The upper end of a sliding parking leg needs something for its removable cap to be screwed to. The cap carries the operator's grip and also catches the leg when it drops.

- Leg: square tube, 40 inside with corners of 3, raw from the mill. The part lies inside, level with the tube's end, and stays there.
- Cap: 6 thick, with two 11 mm holes on the leg's middle line, 21 apart. The bolts are M10 x 30 over 2 mm washers.
- Inside the tube, 30 mm below the end are free; a locking pin crosses beneath.
- Load: an unpinned leg of about 4 kg falls 300 mm and is caught by the cap. The grip, 155 wide, may also be twisted by hand.
- The bolts come out whenever a leg is removed.
- Quantity: 400 a year.

A fall of 300 mm brings about 4 × 9.81 × 0.3 = 12 J onto the two bolts, and they are undone for service. So I want deep threads in solid steel, not nuts that nobody can reach.

The plug is a block 39.4 square and 15 thick, cut by laser from S235 and welded into the tube. The 15 mm give each M10 one and a half diameters of thread, and the bolts pass through with 7 to spare.

Raw tube varies, so the block is 0.6 under the bore. It is pushed against one wall, which puts its middle 0.3 off the leg's. The threads must still match the cap, so they are drilled and tapped after welding, measured from the leg, at ±10.5 on its middle line. Two bolts also keep the grip from turning.

The model, in CadQuery:

```python
"""Leg plug. Lies against one wall of the leg; its threads are on the leg's middle."""

import cadquery as cq

M10 = (10, 1.5)
TUBE_FIT = 0.6
ARM = 50
ARM_WALL = 5
ARM_R = 8
LEG_SCREW_X = 10.5
LEG_PLUG_T = 15

side = ARM - 2 * ARM_WALL - TUBE_FIT
plug = (
    cq.Workplane("XY", origin=(0, TUBE_FIT / 2, 0))
    .rect(side, side)
    .extrude(LEG_PLUG_T)
    .edges("|Z")
    .fillet(ARM_R - ARM_WALL)
)
threads = (
    cq.Workplane("XY")
    .pushPoints([(-LEG_SCREW_X, 0), (LEG_SCREW_X, 0)])
    .circle(M10[0] / 2)
    .extrude(LEG_PLUG_T)
)

result = plug.cut(threads)
```
